- Forms the end of a leg on a walking chair and carries its rubber tread. Twelve a year.
- Datum: the toe's centre, x up the foot, z across it.
- Two foot plates, each 5 mm thick, with inner faces 14.6 mm apart. Their tips are round, radius 9 about the datum, and widen upward, at about 36 degrees to x on the steeper side. Both have 6.1 mm holes at x = 0 and x = 24, for M6 screws drawn up to 11 kN each.
- The tread is 6 mm rubber sheet, 44 mm wide, bent round the toe to an outer radius of 22 and glued to it. Above the sole it narrows to ends 13 mm wide, which lie between the plates. An M5 screw holds each end, square to x and z, at x = 12, z = 0.
- Ground load: 1,000 N up the foot, and 500 N sideways when the chair turns on the spot.
- Outdoors, on dusty paving.

The tread needs 44 mm of support, but only 14.6 mm fits between the plates. So the shoe is a tongue with a wider sole below it, milled from 6061-T6 bar in two set-ups, then cross-drilled.

The tongue is 14.6 mm thick and fills the gap. Two M6 screws at 11 kN grip it on two faces: at a friction of 0.2 that holds 2 × 2 × 11 × 0.2 = 8.8 kN, far above the ground load.

The sole has a radius of 16, which is the tread's 22 less its 6 mm. It stands out on both sides under the plates' tips and cups them with 0.4 mm of clearance, which leaves 6.6 mm of metal below. The cups open at 36 degrees a side to clear the widening plates.

The tread's screws enter M5 threads 13 mm deep, one from each edge. They lie midway between the two M6 holes and so miss both. The tongue's upper corners are rounded to 10 mm.

CAD program (CadQuery, mm):

```python
"""Toe shoe. Its tongue is bolted between the foot plates, and its sole stands out on both sides under their tips"""

import math
import cadquery as cq

BUSH_LEN = 7
END_PLAY = 0.15
LAYER = BUSH_LEN + 2 * END_PLAY
LEG_GAP = 2 * LAYER
PIN_BOLT_HOLE = 6.1
TOE_R = 22
TOE_W = 44
TIP_R = 9
TOE_BOLT_PITCH = 24
TREAD_T = 6
TREAD_SCREW = 12
TREAD_TAP = 13
SHOE_R = TOE_R - TREAD_T
SHOE_MOUTH = 36
SHOE_PLAY = 0.4


def polar(length, angle, start=(0, 0)):
    return (start[0] + length * math.cos(math.radians(angle)), start[1] + length * math.sin(math.radians(angle)))


def shoe_blank():
    """About the toe's centre; x runs up the foot."""
    top = TOE_BOLT_PITCH + 7
    return (
        cq.Workplane("XY", origin=(0, 0, -TOE_W / 2))
        .moveTo(0, -SHOE_R)
        .lineTo(top, -SHOE_R)
        .lineTo(top, SHOE_R)
        .lineTo(0, SHOE_R)
        .threePointArc((-SHOE_R, 0), (0, -SHOE_R))
        .close()
        .extrude(TOE_W)
        .edges("|Z and >X")
        .fillet(10)
    )


def shoe_mouth():
    """The room for a foot plate's tip, which the sole cups."""
    r, reach = TIP_R + SHOE_PLAY, 60
    roots = [polar(r, side * (90 + SHOE_MOUTH)) for side in (1, -1)]
    return (
        cq.Workplane("XY", origin=(0, 0, LEG_GAP / 2))
        .moveTo(*roots[0])
        .threePointArc((-r, 0), roots[1])
        .lineTo(*polar(reach, -SHOE_MOUTH, roots[1]))
        .lineTo(*polar(reach, SHOE_MOUTH, roots[0]))
        .close()
        .extrude(TOE_W)
        .moveTo(reach / 2, 0)
        .rect(reach, reach)
        .extrude(TOE_W)
    )


shoe = (
    shoe_blank()
    .faces(">Z")
    .workplane(origin=(0, 0, 0))
    .pushPoints([(0, 0), (TOE_BOLT_PITCH, 0)])
    .hole(PIN_BOLT_HOLE)
)

mouth = shoe_mouth()
shoe = shoe.cut(mouth).cut(mouth.mirror("XY"))

shoe = shoe.cut(cq.Workplane("XZ", origin=(TREAD_SCREW, SHOE_R, 0)).circle(2.1).extrude(2 * SHOE_R))
for side in (-1, 1):
    tap = cq.Workplane("XZ", origin=(TREAD_SCREW, side * SHOE_R, 0)).circle(2.5).extrude(side * TREAD_TAP)  # M5
    shoe = shoe.cut(tap)

result = shoe
```
